At each end of a roller lane, a chain idler turns on an M12 bolt that goes through a folded steel web, 4.76 mm thick. The web needs backing and the bolt needs a thread.

- Datum: the bolt's axis, seen from one side.
- The chain's middle runs 21 mm in front of the web. It pulls 5.7 kN across the bolt, and 9.9 kN if a pallet jams and slides.
- The bolt reaches 16.7 mm beyond the web's back.
- Behind the web, its lower bend begins 35.5 mm below the axis.
- At one end of the lane the web stops 64 mm to the left of the axis; at the other end, 29 mm to the right.
- The same piece should fit both ends. Welding to the web is allowed. 24 a year.

The pull acts 21 mm in front of the web and tries to tilt the bolt with 120 N m. A bare web would see about 280 MPa in a 68 mm strip, even with both sides of the hole sharing it, which is over yield for S235.

Behind it I weld a plate 19.05 mm thick. It holds all 16.7 mm of the bolt in its thread. At its face the moment is 147 N m, or 255 N m with a sliding pallet. Across 68 mm less the hole, that makes 43 and 75 MPa.

The plate reaches 34 mm up and down, just clear of the bend. It spans 64 mm to the left and 27 mm to the right, so the same piece fits inside the web at both ends without being turned. It is laser-cut with 8 mm corners, then drilled and tapped.

The model, in CadQuery:

```python
"""Idler pad. Drawn flat, about the bolt. Behind the bearer's web, it spreads the chain's pull."""

import cadquery as cq

PAD_T = 19.05
IDLER_PAD_X, IDLER_PAD_H = (-64, 27), 68

pad = (
    cq.Workplane("XY")
    .center(sum(IDLER_PAD_X) / 2, 0)
    .box(IDLER_PAD_X[1] - IDLER_PAD_X[0], IDLER_PAD_H, PAD_T)
    .edges("|Z")
    .fillet(8)
    .cut(cq.Workplane("XY").circle(12 / 2).extrude(PAD_T, both=True))
)

result = pad
```
